A drone's jet pipe, 352 mm in outside diameter with a 1 mm stainless wall, has to be joined to the engine so that it can be taken off again. About the pipe's axis, the engine ends in a flat flange 408 mm across and 12 mm thick, with twelve M8 threads evenly spaced on a 382 mm circle. The joint carries the exhaust at about 600 °C and, at 2 g, some 300 N from the pipe's 15 kg, whose centre of gravity lies about 0.85 m behind the joint; seven are needed a year.

The pipe's wall is far too thin to bolt, so it needs a ring welded round its end. I use the pipe's own kind of steel, 304: it welds without trouble, expands with the pipe and stands the heat.

The load hardly matters. Across the twelve bolts, 300 N is 25 N each. If the flange alone holds the pipe up, there is also a moment of 300 N × 0.85 m = 255 N m, which pulls the most loaded bolt with 2 × 255 / (12 × 0.191) = 220 N. That is 6 N/mm² in an M8, and at 15 mm from the pipe's wall it bends a 100 mm length of 5 mm ring with only 8 N/mm². The ring has to stay flat between bolts 100 mm apart and not warp under the weld. I make it 5 mm thick, and an M8 × 16 bolt then has 11 mm of thread in the engine's 12 mm.

The bore is 352.1 mm, a close fit for the weld. The outside matches the engine's 408 mm, so nothing stands proud. The twelve holes are 9 mm, which lets a slightly oval pipe be drawn into line. It is a flat ring with round holes, so laser cutting finishes it, and turning it from thick plate would waste most of the metal.

CAD program (build123d, mm):

```python
"""Pipe flange."""

from functools import cache
from build123d import *

PIPE_RADIUS = 176
PIPE_FLANGE = (204, 12, 5)
PIPE_BOLTS = (191, 12)
X = Vector(1, 0, 0)
PIPE_SPOTS = [(X * PIPE_BOLTS[0]).rotate(Axis.Z, 360 * (k + 0.5) / PIPE_BOLTS[1]) for k in range(PIPE_BOLTS[1])]


@cache
def make_pipe_flange():
    with BuildPart() as part:
        with BuildSketch():
            Circle(PIPE_FLANGE[0])
            Circle(PIPE_RADIUS + 0.05, mode=Mode.SUBTRACT)
            with Locations(*PIPE_SPOTS):
                Circle(9 / 2, mode=Mode.SUBTRACT)
        extrude(amount=PIPE_FLANGE[2])
    return part.part


result = make_pipe_flange()
```
